We need the upright end piece of a ground stand for a 430 kg pipe clamp. Two of them carry the clamp, about a metre apart, and either may briefly take all of it, 4.2 kN, when it is set down by crane.

Heights count from the ground, widths from the middle. The clamp rests here on the rim of a steel ring, 410 mm across and 10 thick, with its centre 355 up. It must not roll out sideways. Four angle rails, 40 x 40 x 4, butt against the inner face with their outer corners at 285 each side, at heights 0 and 202. A gusset 6 thick meets the same face at 278 each side, from 18 to 184 up. A sill angle, also 40 x 40 x 4, runs along the foot between the lower rails, with one leg upright against this face.

Outdoor use on rough ground. 80 a year.

The ring wants a cradle, and everything else meets one flat face, so a single plate does the job. I laser-cut it from 8 mm S235, which welds to the rails without preparation, and paint it.

The cradle is cut to 410.04 mm and reaches 58 degrees up each side of the ring, so the clamp can't roll out. Its lowest point is 150 mm above the ground. Spread over the 348 mm width of the cradle and the 7.2 mm between its chamfers, 4.2 kN presses with 4,200/(7.2 x 348) = 1.7 MPa, and 8 mm stays within the ring's 10 mm rim. Laser cutting and paint vary by more than the 0.04 mm of play, though, so a tight cradle carries the ring at its two horns only. Each then takes 4,200/(2 x cos 58°) = 3,960 N, which on 10 mm of its arc is 3,960/(7.2 x 10) = 55 MPa, still far below the 235 MPa at which S235 yields. The two horns end in flats 12 mm wide instead of points, and slope down to the upper rails at 202.

Two 100 mm holes take out about 1 kg. They stay 69 mm from the cradle and clear of the gussets. The sill's top edge is only 2 mm below them, so its weld skips 40 mm under each hole. Hands and slings touch this plate, so its edges are ground to a 0.4 mm chamfer.

The model, in OpenSCAD:

```openscad
// Stand end, drawn lying flat: X is the width from the middle, Y the height above the ground, Z the thickness.

$fn = 360;
eps = 0.01;

CENTRE_Z = 355;
RING_D = 410;
EDGE_BREAK = 0.4;  // chamfer, ground along the edges of both faces
STAND_W = 570;
STAND_H = 202;
STAND_T = 8;
STAND_HORN = 186;
STAND_HOLE_D = 100;
STAND_HOLES = [[-190, 92], [190, 92]];

horn = CENTRE_Z - sqrt(pow(RING_D / 2, 2) - pow(STAND_HORN - 12, 2));

// cutters through the full thickness, flared at both faces
module holes(d, points) {
    r = d / 2;
    flare = r + EDGE_BREAK + eps;
    for (p = points)
        translate(p)
            rotate_extrude()
                polygon([
                    [0, -eps],
                    [flare, -eps],
                    [r, EDGE_BREAK],
                    [r, STAND_T - EDGE_BREAK],
                    [flare, STAND_T + eps],
                    [0, STAND_T + eps]
                ]);
}

module outline() {
    polygon([
        [-STAND_W / 2, 0],
        [STAND_W / 2, 0],
        [STAND_W / 2, STAND_H],
        [STAND_HORN, horn],
        [-STAND_HORN, horn],
        [-STAND_W / 2, STAND_H]
    ]);
}

module blank() {
    hull() {
        linear_extrude(height = STAND_T)
            offset(delta = -EDGE_BREAK)
                outline();
        translate([0, 0, EDGE_BREAK])
            linear_extrude(height = STAND_T - 2 * EDGE_BREAK)
                outline();
    }
}

module stand_end() {
    difference() {
        blank();
        holes(RING_D + 0.04, [[0, CENTRE_Z + 0.02]]);  // the cradle
        holes(STAND_HOLE_D, STAND_HOLES);
    }
}

stand_end();
```
